Two of these lugs hold the rear pin of each closing cylinder in a crane clamp's head. They stand 56 mm apart between two level plates, which lie 78 mm above and 88.5 mm below the pin's axis. The pin measures 29.96 mm. A flag on its end is held by an M8 screw, 62 mm straight below the axis, on one lug of each pair. The cylinder pulls level, with up to 68 kN per pair. Its base is 95 mm across, wider than the gap between the lugs, and begins 40 mm in front of the pin's axis. On both plates there is solid steel from 45 mm in front of the pin to 44 mm behind it. The head is painted and works outdoors; 160 lugs a year.

Each lug takes 34 kN in the middle of its height, so it works as a short beam between the plates. Taken as simply supported, it sees 34 × 78 × 88.5 / 166.5 = 1.41 kNm. A plain rectangle of 12.7 mm S355 plate, 72 mm wide, keeps that to about 150 MPa across the pin hole. The pin presses on its hole with 89 MPa.

The width runs from 34 mm in front of the pin to 38 mm behind it, which leaves room for the welds on both plates and 6 mm between the lugs and the cylinder's base. The outline is laser-cut. The pin hole is bored to 30.2 mm, since the pin needs a true seat, and the flag's hole is tapped through. All the lugs are alike, so the thread stays unused in one of each pair. Tumbling breaks the edges before welding.

The part in CadQuery (millimetres):

```python
"""Rear lug. About the pin; it stands between the belly plate and the deck."""

import math

import cadquery as cq

TOE = 1.5  # below its arms a jaw leans toward the load, and bends back under the grip: by about 20 with the legs up, 60 with them down
T13 = 12.7
ARM_H = 134
LUG_Z = -63
LUG_R = 47
WEAR_FLOOR = 14
WEAR_PLAY = 0.75
SHIM_T = 1.52  # nominal; each shoe is shimmed to its arm on assembly, and again as it wears
ROOF_Z = WEAR_PLAY + WEAR_FLOOR + SHIM_T
FLOOR_Z = -ARM_H - ROOF_Z
REAR_LUG_FRONT = 34
REAR_LUG_BACK = 38
PIN_HOLE = 30.2
FLAG_L = 62


def toed(depth, z):
    """Where a point of the leaning jaw lies, in the level arm's depth and height."""
    a = math.radians(TOE)
    return depth * math.cos(a) - z * math.sin(a), depth * math.sin(a) + z * math.cos(a)


CYLINDER_Z = toed(LUG_R, LUG_Z)[1]

lug = (
    cq.Workplane("XY")
    .moveTo(-REAR_LUG_FRONT, FLOOR_Z - CYLINDER_Z)
    .rect(REAR_LUG_FRONT + REAR_LUG_BACK, ROOF_Z - FLOOR_Z, centered=False)
    .moveTo(0, 0)
    .circle(PIN_HOLE / 2)
    .moveTo(0, -FLAG_L)
    .circle(8 / 2)  # M8, for the flag
    .extrude(T13)
)

result = lug
```
